Each feed screw of a spark-erosion machine ends in a handwheel, with which the operator sets the slide by hand: 5 mm a turn. Measure from the front face of the dial behind it.
- The wheel seats on the dial, which is 104 mm across and has its scale on its edge. The scale must stay in view.
- Journal: 14 mm across, ending 19 mm out, with a 5 x 16 key centred 10 mm out. An M10 thread follows, with a 20 mm washer and a dome nut that must clamp wheel and dial.
- A steel crank handle, 14 mm thick and 44 mm long, screws in from the front by its M8 stud, 12 mm long.
- The operator may push the crank with 100 N.
- Under power the wheel turns along at up to 120 rpm.
- The bed's rim passes 62 mm below the axis.
- Hands are wet with emulsion. We build 120 a year.

A hand has to turn this wheel just above the bed's rim without hiding the dial. At 100 mm across it passes 12 mm over the rim and leaves the dial's edge standing 2 mm proud. It is turned from 6061-T6, the keyway is broached, and it is powder coated.

- **Hub:** 20 mm long, 1 mm more than the journal, so the nut clamps wheel and dial instead of stopping on the shaft.
- **Key:** the crank sits at a radius of 39 mm. 100 N x 39 mm = 3.9 N m, or 557 N at the journal's surface. On 11 x 2 mm of key flank that is 25 N/mm².
- **Rim:** 19 mm wide, which gives the M8 hole solid metal all round. It stands 6 mm ahead of the hub, and its 62 mm opening lets a socket spanner reach the nut.
- **Edges:** the rim is rounded by 6 mm outside and 2 mm inside, since it spins in the open under power.
- **Crank:** left in under power, it would whirl round with the wheel, 44 mm proud of it, and pass 62 - 39 - 7 = 16 mm over the bed's rim, where a finger needs 25 mm. So it is screwed in by hand, only to set the slide, and is kept in a holder at all other times. Since a rule alone gets forgotten, the holder is asked of the designer of the machine's controls: for each crank a plate 8 mm thick, tapped M8, behind which the last 4 mm of the stud close a switch. The switches lie in series in the coil circuit of the feed drives' contactor, so the drives are dead while any crank is out of its holder. Until that holder is fitted, no crank goes out with the machine. Fingers round the crank don't fit through the 16 mm either, so where it would pass over the rim it isn't used: the drives are switched off, and the wheel is turned by its edge. The screw takes about 0.7 N m, which is 14 N at the wheel's edge, so a hand can turn it there from above.

A groove, 8 mm deep from the hub's face, separates hub and rim.

The model, in FreeCAD:

```python
"""Feed handwheel. z runs outward along the screw, and the dial's front face lies at z = 56."""

import FreeCAD as App
import Part
from FreeCAD import Vector

DOWN = Vector(0, 0, -1)
THREAD = {3: (0.5, 3.4, 6.5), 4: (0.7, 4.5, 8), 5: (0.8, 5.5, 10), 6: (1, 6.6, 11), 8: (1.25, 9, 15), 10: (1.5, 11, 18), 12: (1.75, 13.5, 20), 16: (2, 17.5, 26)}
KEY = {4: (4, 2.5, 1.8), 5: (5, 3, 2.3), 8: (7, 4, 3.3)}  # DIN 6885 by width: height, depth in shaft, depth in hub


def turned(profile):
    """A closed profile of (radius, z) or (radius, z, fillet), revolved about z."""
    points = [Vector(c[0], 0, c[1]) for c in profile]
    half = Part.Face(Part.makePolygon(points + points[:1]))
    solid = half.revolve(Vector(0, 0, 0), Vector(0, 0, 1), 360)
    for radius, z, rounding in [c for c in profile if len(c) > 2]:
        edges = [
            e for e in solid.Edges
            if isinstance(e.Curve, Part.Circle)
            and abs(e.Curve.Radius - radius) < 1e-4
            and (e.Curve.Center - Vector(0, 0, z)).Length < 1e-4
        ]
        solid = solid.makeFillet(rounding, edges)
    return solid


def keyway(d, width, zs):
    """In a hub on the z axis, toward +y."""
    low, high = zs
    return Part.makeBox(width, d / 2 + KEY[width][2], high - low, Vector(-width / 2, 0, low))


def tap(d, length, way, seat):
    """A blind tapped hole, tapped 1.5 pitches past the tip and drilled 2 more."""
    pitch = THREAD[d][0]
    depth = length + 1.5 * pitch
    drill = round(d - pitch + 0.01, 1)
    thread = Part.makeCylinder(d / 2, depth, seat, way)
    core = Part.makeCylinder(drill / 2, depth + 2 * pitch, seat, way)
    return thread.fuse(core).removeSplitter()


FEED_WHEEL_D = 100
FEED_WHEEL_Z = (56, 76)
WHEEL_DISH = ((19, 31), 8)  # between hub and rim: radii, depth
CRANK_AT = (39, 0, 82)  # the crank is screwed in only to set the slide by hand, with the feed drives dead

back, front, rim, r = *FEED_WHEEL_Z, CRANK_AT[2], FEED_WHEEL_D / 2
(hub, inner), depth = WHEEL_DISH
wheel = turned([(7, back), (r - 6, back), (r, back + 8, 4), (r, rim, 6), (inner, rim, 2), (inner, front - depth), (hub, front - depth), (hub, front), (7, front)])
wheel = wheel.cut(keyway(14, 5, FEED_WHEEL_Z))
wheel = wheel.cut(tap(8, 12, DOWN, Vector(*CRANK_AT)))

result = wheel
Part.show(result)
```
